Purpose: hold a welding torch on a robot's holder so that it can be taken out and put back in the same place.

Datum: torch axis at the middle of the gripped length, z toward the wire tip.
- Torch: plastic body 42 mm in diameter, gripped from z = -20 to 20 and inserted from the +z side. A 4 mm pin stands out of it to radius 23.5, at z = 17, at 45° between x and y. From z = 20 on the body is 46 mm in diameter, and this shoulder stops it against the clamp.
- Holder: a flat cheek at y = -10, from x = -57 to -25.5. Two M5 screws come through it along y at x = -34 and -48, z = -5. Two 4 mm dowels stand 6 mm proud at (x, z) = (-30, 2.5) and (-52, -13). Another part of the holder covers z above 8 where x is below -25.5.
- Load: 50 N at the wire tip, 257 mm along z and 54 mm off the axis.
- Yearly need: 300.

Two screws are given, so I let them do both jobs: they fix the clamp to the cheek and close it on the torch. The block is 50 x 50 x 40 mm, bored to 42.04 mm, with a tail toward the holder. A 2 mm slit runs from the bore through the tail. The screws pass the near leaf freely and thread into the far leaf, 12 mm thick, so tightening them draws the slit shut.

With the screws slack the clamp must not wander. Both dowels therefore enter the near leaf, one in a round hole and one in a slot, 7 mm deep in 10 mm of metal.

The sides of the bore are only 4 mm thick, which lets them flex. The notch for the torch's pin lies at the 45° corner, where there is about 14 mm, and opens toward +z so that the torch slides in. The torch's shoulder on the clamp's end face sets the depth; the pin only sets the angle, and stays 0.5 mm clear of the notch's floor. It is milled from 6061, then slit with a disc and anodised.

The part in FreeCAD (millimetres):

```python
"""Torch clamp. The two screws that hold it to the arm draw its slit shut, and two dowels in its near leaf keep its place while they are slack."""

import math
import FreeCAD as App
import Part
from FreeCAD import Vector

PIN_SLOT, PIN_PLAY = 2, 0.03  # the second dowel of a pair stands in a slot, so much longer and wider than itself
CLEAR = {2.5: 2.9, 3: 3.4, 4: 4.5, 5: 5.5, 6: 6.6, 8: 9}
GRIP_WIDTH = 42
BLOCK = 50
BLOCK_HEIGHT = 40
TORCH_R = 21
ARM_TOP = 8
CHEEK = 11
TAIL = -57
CLAMP_SCREWS = (-34, -48)
CLAMP_PINS, CLAMP_PIN_DEPTH = ((-30, 2.5), (-52, -13)), 7
BODY_PIN_ANGLE = 45
BODY_PIN_Z = 17
BODY_PIN_TIP = 23.5


def tan(degrees):
    return math.tan(math.radians(degrees))


def rod(r, z0, z1):
    return Part.makeCylinder(r, z1 - z0, Vector(0, 0, z0))


def slab(x0, x1, y0, y1, z0, z1):
    return Part.makeBox(x1 - x0, y1 - y0, z1 - z0, Vector(x0, y0, z0))


def drilled(d, depth, point=140):
    """A hole from z = 0 downward that ends in the drill's point."""
    tip = d / 2 * tan(90 - point / 2)
    return rod(d / 2, -depth, 0).fuse(Part.makeCone(0, d / 2, tip, Vector(0, 0, -depth - tip)))


def pin_seats(d, depth, pins, z, frame):
    """For a pair of dowels: a reamed hole for the first, and for the second a slot that points at it, so that their distance may scatter."""
    first, second = (Vector(x, y, z) for x, y in pins)
    a, r = PIN_SLOT / 2, (d + PIN_PLAY) / 2
    plan = Part.Wire([
        Part.LineSegment(Vector(-a, -r, -depth), Vector(a, -r, -depth)).toShape(),
        Part.Arc(Vector(a, -r, -depth), Vector(a + r, 0, -depth), Vector(a, r, -depth)).toShape(),
        Part.LineSegment(Vector(a, r, -depth), Vector(-a, r, -depth)).toShape(),
        Part.Arc(Vector(-a, r, -depth), Vector(-a - r, 0, -depth), Vector(-a, -r, -depth)).toShape(),
    ])
    slot = Part.Face(plan).extrude(Vector(0, 0, depth))
    hole_place = frame * App.Placement(first, App.Rotation())
    slot_place = frame * App.Placement(second, App.Rotation(Vector(1, 0, 0), second - first))
    return [drilled(d, depth).transformed(hole_place.toMatrix()), slot.transformed(slot_place.toMatrix())]


SIDE = App.Placement(Vector(0, 0, 0), App.Rotation(Vector(1, 0, 0), 90))  # z along -y, points given as (x, z)


def lug(r, inner, outer, z0, z1):
    """A round-nosed rib along z that runs outward along +x."""
    nose = rod(r, z0, z1).translated(Vector(inner, 0, 0))
    return nose.fuse(slab(inner, outer, -r, r, z0, z1)).removeSplitter()


TAIL_NEAR, TAIL_FAR, TAIL_TOP, SLIT = CHEEK - GRIP_WIDTH / 2, 14, ARM_TOP - 0.5, 2
NOTCH, NOTCH_FLOOR = 4.05, BODY_PIN_Z - 2.5

half, low = BLOCK / 2, BLOCK_HEIGHT / 2
block = slab(-half, half, -half, half, -low, low)
block = block.makeFillet(1.5, [e for e in block.Edges if e.BoundBox.ZLength > BLOCK_HEIGHT / 2])
block = block.fuse(slab(TAIL, -half, TAIL_NEAR, TAIL_FAR, -low, TAIL_TOP)).removeSplitter()
block = block.cut(rod(TORCH_R + 0.02, -low, low))
block = block.cut(slab(TAIL, 0, 0, SLIT, -low, low))
notch = lug(NOTCH / 2, -BODY_PIN_TIP, 0, NOTCH_FLOOR, low)
block = block.cut(notch.rotated(Vector(0, 0, 0), Vector(0, 0, 1), BODY_PIN_ANGLE + 180))
for u in CLAMP_SCREWS:
    place = SIDE * App.Placement(Vector(u, -5, 0), App.Rotation())
    for hole in (rod(CLEAR[5] / 2, 0, -TAIL_NEAR), rod(2.5, -TAIL_FAR, 0)):
        block = block.cut(hole.transformed(place.toMatrix()))
for seat in pin_seats(4, CLAMP_PIN_DEPTH, CLAMP_PINS, -TAIL_NEAR, SIDE):
    block = block.cut(seat)

result = block.removeSplitter()
Part.show(result)
```
